Front end of a servo motor's housing, which bolts to the machine and carries the front bearing. z runs rearward from the mounting face.

- Machine: 60 mm square flange, pilot 50 h7 and 3 high, four M5 screws on a 70 mm circle with heads behind the flange.
- Bearing: 35 mm outside, z −1.5 to 9.5, 400 N radial; thrust 114 N outward, onto the bearing plate, and 34 N inward. A 26.3 mm rotor enters from the front.
- Bearing plate: Ø46.4, seated at z −0.4, three M2 × 5 screws on a 42 mm circle at 90, 210 and 330°.
- Frame: face at z 9.5, bore 54.2 H7, which opens about 0.02 in assembly. A 1 mm O-ring lies in its mouth.
- Four M3 bolts from behind at (−16.2, 26.6) and each quarter turn, tips at z 3.5; 3 mm dowel at (−16.2, −26.6).
- Winding: inside Ø51.2, from z 11 rearward.
- Up to 80 °C; 50,000 a year.

Fifty thousand a year pays for a die, so this is an A380 casting with 0.4 mm of stock on the faces that locate something. Pilot, bearing seat and spigot are then turned.

The bearing seat is a hub with a 2.7 mm wall. Its shoulder has a 30 mm bore, which backs the outer ring and still lets the 26.3 mm rotor through. The hub ends at z 10.7, just short of the winding.

The casting is hollowed from behind to a web at z 3. The drill for the plate screws runs to about z 5.9, so a rib stands behind each one. The tie-bolt holes are blind and end 0.8 mm short of the mounting face.

The spigot is 54.24 mm, 0.04 over the frame's bore as machined, to stay snug once that bore opens. The corners behind the flange are relieved R5.5 for the M5 heads.

The part in CadQuery (millimetres):

```python
"""Front bracket."""

import math
import cadquery as cq

SIZE, FLANGE_T, FLANGE_R, FLANGE_EDGE = 60, 6, 4.5, 0.8
PILOT_D, PILOT_H, PILOT_BORE = 49.99, 3, 47.2
MOUNT_PCD, MOUNT_D, MOUNT_SINK = 70, 5.5, 6.2
MOUNT_XY = MOUNT_PCD / 2 * math.cos(math.radians(45))
RELIEF_R, BODY_EDGE = 5.5, 1  # the corners are relieved for the mounting screws' heads and key
FRONT_PARTING_Z = 1.5
FRAME_Z = 9.5
STOCK = 0.4
LEAD_IN = 0.4
CAST_ROUND = 1
CAST_OUT = 1.5
CAST_IN = 3
LOBE = (16.2, 26.6)
BOLT_THREAD = 6.9
DOWEL_SEAT = 2.98
DOWEL_IN = 4.5
FRONT_BEARING, FRONT_BEARING_Z = (15, 35, 11, 21.4, 0.6), -1.5  # 6202
SEAT_PLAY = 0.012
SHOULDER_Z = FRONT_BEARING_Z + FRONT_BEARING[2]
PLATE_SEAT_Z = -0.4
PLATE_PCD = 42
PLATE_THREAD = 5
REGISTER_D = 54.2  # the frame's bore as machined, which takes the spigot
FRONT_SPIGOT_OVER = 0.04
FRONT_SPIGOT_D, FRONT_SPIGOT_BORE, FRONT_SPIGOT_Z = REGISTER_D + FRONT_SPIGOT_OVER, 52.2, 15
GLAND_LEAD = 0.3
FRONT_HUB_D, FRONT_HUB_Z, SHOULDER_BORE, FRONT_WEB_Z, RIB_W, RIB_Z = 40.4, 10.7, 30, 3, 5.5, 8


def tan(degrees):
    return math.tan(math.radians(degrees))


def polar(radius, degrees):
    return radius * math.cos(math.radians(degrees)), radius * math.sin(math.radians(degrees))


def quarters(x, y):
    return [(x, y), (-y, x), (-x, -y), (y, -x)]


MOUNTS = quarters(MOUNT_XY, MOUNT_XY)
BOLTS = quarters(-LOBE[0], LOBE[1])
COVER_SCREWS = quarters(*LOBE)
DOWEL = COVER_SCREWS[2]
PLATE_ANGLES = (90, 210, 330)
PLATE_SCREWS = [polar(PLATE_PCD / 2, a) for a in PLATE_ANGLES]
TAP_DRILL = {2: 1.6, 2.5: 2.05, 3: 2.5, 5: 4.2}
PITCH = {2: 0.4, 2.5: 0.45, 3: 0.5, 5: 0.8}


def rounded_polygon(points):
    """A polygon through corners (x, y), or (x, y, radius) where they are rounded."""
    wire = cq.Wire.makePolygon([cq.Vector(p[0], p[1], 0) for p in points], close=True)
    sketch = cq.Sketch().face(wire)
    for x, y, radius in (p for p in points if len(p) > 2):
        sketch = sketch.reset().vertices(cq.NearestToPointSelector((x, y, 0))).fillet(radius)
    return sketch.reset()


def section(points):
    """Half section of a round piece through corners (r, z), or (r, z, radius) where they are rounded."""
    return cq.Workplane("XZ").placeSketch(rounded_polygon(points))


def level(z):
    return cq.Workplane("XY", origin=(0, 0, z))


def body_outline():
    """The square of the body with its four relieved corners."""
    half, relief = SIZE / 2, MOUNT_XY - RELIEF_R
    corner = [(half, relief, BODY_EDGE), (relief, relief, RELIEF_R), (relief, half, BODY_EDGE)]
    return rounded_polygon([(*quarters(x, y)[i], radius) for i in range(4) for x, y, radius in corner])


def drill_depth(size, thread):
    return thread + 2 * PITCH[size]


def tapped_hole(size, thread):
    """A blind thread from z = 0 toward +z, with the tap drill's run-on and point."""
    core, deep = TAP_DRILL[size] / 2, drill_depth(size, thread)
    return section([(0, 0), (size / 2, 0), (size / 2, thread), (core, thread), (core, deep), (0, deep + core / tan(59))]).revolve()


def drilled_hole(diameter, depth):
    """A blind hole from z = 0 toward +z, with the drill's point."""
    return section([(0, 0), (diameter / 2, 0), (diameter / 2, depth), (0, depth + diameter / 2 / tan(59))]).revolve()


def stock_boss(diameter, start, end):
    """A cast boss that is turned to this diameter afterwards."""
    tip_r = diameter / 2 + STOCK
    return section([(0, start), (tip_r + abs(end - start) * tan(CAST_IN), start), (tip_r, end), (0, end)]).revolve()


def front_casting():
    hub_r, rim_r = FRONT_HUB_D / 2, FRONT_SPIGOT_BORE / 2
    recess_r, bore_r, shoulder_r = (d / 2 - STOCK for d in (PILOT_BORE, FRONT_BEARING[1], SHOULDER_BORE))
    face_z, nose_z, tail_z, floor_z, ledge_z = -STOCK, -PILOT_H - STOCK, FRONT_SPIGOT_Z + STOCK, PLATE_SEAT_Z - STOCK, SHOULDER_Z - STOCK

    pocket = section([(hub_r + (FRONT_HUB_Z - FRONT_WEB_Z) * tan(CAST_IN), FRONT_WEB_Z, CAST_ROUND),
                      (rim_r - (tail_z - FRONT_WEB_Z) * tan(CAST_IN), FRONT_WEB_Z, CAST_ROUND),
                      (rim_r, tail_z), (0, tail_z), (0, FRONT_HUB_Z), (hub_r, FRONT_HUB_Z)]).revolve()
    ribs = (  # a rib behind each plate screw
        level(FRONT_WEB_Z)
        .polarArray((hub_r + rim_r) / 2, PLATE_ANGLES[0], 360, len(PLATE_ANGLES))
        .rect(2 * RIB_W, RIB_W)
        .extrude(RIB_Z - FRONT_WEB_Z, taper=CAST_IN)
    )
    pocket = pocket.cut(ribs)

    bore = section([(0, nose_z), (recess_r, nose_z), (recess_r - (floor_z - nose_z) * tan(CAST_IN), floor_z, CAST_ROUND), (bore_r, floor_z),
                    (bore_r - (ledge_z - floor_z) * tan(CAST_IN), ledge_z, CAST_ROUND), (shoulder_r, ledge_z),
                    (shoulder_r - (FRONT_HUB_Z - ledge_z) * tan(CAST_IN), FRONT_HUB_Z), (0, FRONT_HUB_Z)]).revolve()
    mount_holes = level(face_z).pushPoints(MOUNTS).circle((MOUNT_D - STOCK) / 2).extrude(FLANGE_T - face_z, taper=CAST_IN)

    flange = cq.Sketch().rect(SIZE, SIZE).vertices().fillet(FLANGE_R).reset()
    parting = level(FRONT_PARTING_Z)
    return (
        parting.placeSketch(flange)
        .extrude(FLANGE_T - FRONT_PARTING_Z, taper=CAST_OUT)
        .faces(">Z").edges().fillet(FLANGE_EDGE)
        .union(level(FRONT_PARTING_Z).placeSketch(flange).extrude(face_z - FRONT_PARTING_Z, taper=CAST_OUT))
        .union(level(FRONT_PARTING_Z).placeSketch(body_outline()).extrude(FRAME_Z + STOCK - FRONT_PARTING_Z, taper=CAST_OUT))
        .union(stock_boss(PILOT_D, face_z, nose_z))
        .union(stock_boss(FRONT_SPIGOT_D, FRAME_Z + STOCK, tail_z))
        .cut(pocket)
        .cut(bore)
        .cut(mount_holes)
    )


SWING_R = SIZE * 0.72
FRONT_SEAT_R = (FRONT_BEARING[1] + SEAT_PLAY) / 2
FRONT_SPIGOT = [(FRONT_SPIGOT_BORE / 2 - 1, FRONT_SPIGOT_Z), (FRONT_SPIGOT_D / 2 - GLAND_LEAD, FRONT_SPIGOT_Z), (FRONT_SPIGOT_D / 2, FRONT_SPIGOT_Z - 2 * GLAND_LEAD),
                (FRONT_SPIGOT_D / 2, FRAME_Z), (SWING_R, FRAME_Z)]
FRONT_PILOT = [(PILOT_BORE / 2 - 1, -PILOT_H), (PILOT_D / 2 - LEAD_IN, -PILOT_H), (PILOT_D / 2, LEAD_IN - PILOT_H), (PILOT_D / 2, 0), (SWING_R, 0)]
FRONT_BORE = [(PILOT_BORE / 2, -PILOT_H), (PILOT_BORE / 2, PLATE_SEAT_Z), (FRONT_SEAT_R + LEAD_IN, PLATE_SEAT_Z), (FRONT_SEAT_R, PLATE_SEAT_Z + LEAD_IN),
              (FRONT_SEAT_R, SHOULDER_Z), (SHOULDER_BORE / 2, SHOULDER_Z), (SHOULDER_BORE / 2, FRONT_HUB_Z + 0.5)]


def outside_cut(contour, way):
    """What a turning tool takes off beyond a contour; way is the direction in z that the faces look."""
    clear_z = contour[0][1] + 2 * way
    return section([*contour, (contour[-1][0], clear_z), (contour[0][0], clear_z)]).revolve()


def inside_cut(contour):
    return section([(0, contour[0][1]), *contour, (0, contour[-1][1])]).revolve()


bracket = front_casting()
for cut in (outside_cut(FRONT_SPIGOT, 1), outside_cut(FRONT_PILOT, -1), inside_cut(FRONT_BORE)):
    bracket = bracket.cut(cut)

bracket = (
    bracket.copyWorkplane(cq.Workplane(cq.Plane((0, 0, 0), (1, 0, 0), (0, 0, -1))))
    .pushPoints(MOUNTS)
    .cskHole(MOUNT_D, MOUNT_SINK, 90, depth=FLANGE_T)
)

plate_hole = tapped_hole(2, PLATE_THREAD)
for x, y in PLATE_SCREWS:
    bracket = bracket.cut(plate_hole.translate((x, y, PLATE_SEAT_Z)))

bolt_hole = tapped_hole(3, BOLT_THREAD).rotate((0, 0, 0), (1, 0, 0), 180)
for x, y in BOLTS:
    bracket = bracket.cut(bolt_hole.translate((x, y, FRAME_Z)))

dowel_hole = drilled_hole(DOWEL_SEAT, DOWEL_IN + 1).rotate((0, 0, 0), (1, 0, 0), 180)
bracket = bracket.cut(dowel_hole.translate((*DOWEL, FRAME_Z)))

result = bracket
```
